This flange ends one port of an ultra-high vacuum tee and does not turn. Measured from its joint face, the tube's end stands 10 mm back; the tube is 101.6 mm outside and 97.6 inside, and its passage should hardly narrow. The mate is a CF100 flange to ISO 3669, 152 mm across and 20 thick, with 16 holes of 8.4 on a 130.3 circle and a sealing edge on 115.3, 0.65 below the face, with a 20 degree outer flank. Between them lies a copper gasket of 120.45 x 101.8 x 2.

M8 x 50 bolts, with one 1.6 washer and a 6.8 nut, pull 13 kN each. Helium must reach the gasket with the faces shut, and the joint is baked at 450 °C. The shop, which makes 400 a year, has no face-grooving tool for its lathe.

The flange must seal bare metal to copper and join the tube without a trapped pocket. I turn it from 304 hollow bar, then drill and slot it.

- **Tube:** a 101.9 socket takes the tube with 0.3 of play. The 96.8 bore leaves a 0.4 step inside the tube's wall, where a bead can seal from the vacuum side.
- **Seal:** a 120.6 recess centres the gasket. Its floor, 1.2 down, stays clear of the copper when the faces shut.
- **Flank:** only 2.65 mm separates tip and recess wall, so the flank is ground last, with the flange turning.
- **Helium:** two slots, 1.5 wide and 1.2 deep, lie midway between holes and stay above the flank.
- **Thickness:** 20, where the bolts allow 21.6. Roll under 208 kN, on a 7.5 mm lever, gives about 150 MPa, but 230 beside the holes, over the cold yield of 205. At 450 °C the yield is only about 110, so even the 150 is over it. That must be tested through a full bake, bolted up, for the 1.6 mm in hand only brings the 150 down to 130.

The part in build123d (millimetres):

```python
"""Fixed flange."""

from math import radians, tan
from build123d import *

TUBE_D = 101.6  # 4 inch tube
FLANGE_D, BORE_D = 152, 96.8
BOLTS, BOLT_D, BOLT_CIRCLE = 16, 8.4, 130.3
RECESS_D, FLOOR = 120.6, 1.2
KNIFE_D, KNIFE_TIP, FLANK_ANGLE = 115.3, 0.65, 20
STEEP_ANGLE = 60  # the inner side of the edge
GROOVE_W = 1.5  # helium leak grooves
FIXED_T = 20
SOCKET_D = TUBE_D + 0.3
SETBACK = 10  # from the face to the socket's floor
FIXED_GROOVE = FLOOR  # deep, so that it stays above the knife's flank
RIM_CHAMFER = 0.7
LIP_BREAK = 0.2
HOLE_CHAMFER = 0.2


def flank_depth(diameter):
    """How far the knife's flank lies under the flange face."""
    return KNIFE_TIP + (diameter - KNIFE_D) / 2 * tan(radians(FLANK_ANGLE))


def knife_profile(outer_d):
    """(r, z) from the tube socket through the bore, over the floor and the knife edge, and down its flank."""
    foot = KNIFE_D / 2 - (FLOOR - KNIFE_TIP) / tan(radians(STEEP_ANGLE))
    return [(SOCKET_D / 2, -SETBACK), (BORE_D / 2, -SETBACK), (BORE_D / 2, -FLOOR), (foot, -FLOOR),
            (KNIFE_D / 2, -KNIFE_TIP), (outer_d / 2, -flank_depth(outer_d))]


inside = [(SOCKET_D / 2, -FIXED_T), *knife_profile(RECESS_D)]
thickness = FIXED_T
back_chamfer = RIM_CHAMFER
groove = FIXED_GROOVE

with BuildPart() as flange:
    with BuildSketch(Plane.XZ) as section:
        Polygon(*inside, (RECESS_D / 2, 0), (FLANGE_D / 2, 0), (FLANGE_D / 2, -thickness), align=None)
        chamfer(section.vertices().group_by(Axis.X)[-1], RIM_CHAMFER)
        chamfer(section.vertices().group_by(Axis.Y)[0].sort_by(Axis.X)[0], back_chamfer)
        chamfer(section.vertices().group_by(Axis.Y)[-1].sort_by(Axis.X)[0], LIP_BREAK)
        chamfer(section.vertices().group_by(Axis.X)[0].sort_by(Axis.Y)[-1], LIP_BREAK)
    revolve(axis=Axis.Z)
    with PolarLocations(BOLT_CIRCLE / 2, BOLTS, start_angle=180 / BOLTS):
        Hole(BOLT_D / 2)
    chamfer(flange.edges(Select.LAST).filter_by(GeomType.CIRCLE), HOLE_CHAMFER)
    with BuildSketch():
        Rectangle(FLANGE_D, GROOVE_W)
        Circle(RECESS_D / 2 - GROOVE_W / 2, mode=Mode.SUBTRACT)
    extrude(amount=-groove, mode=Mode.SUBTRACT)

result = flange.part
```
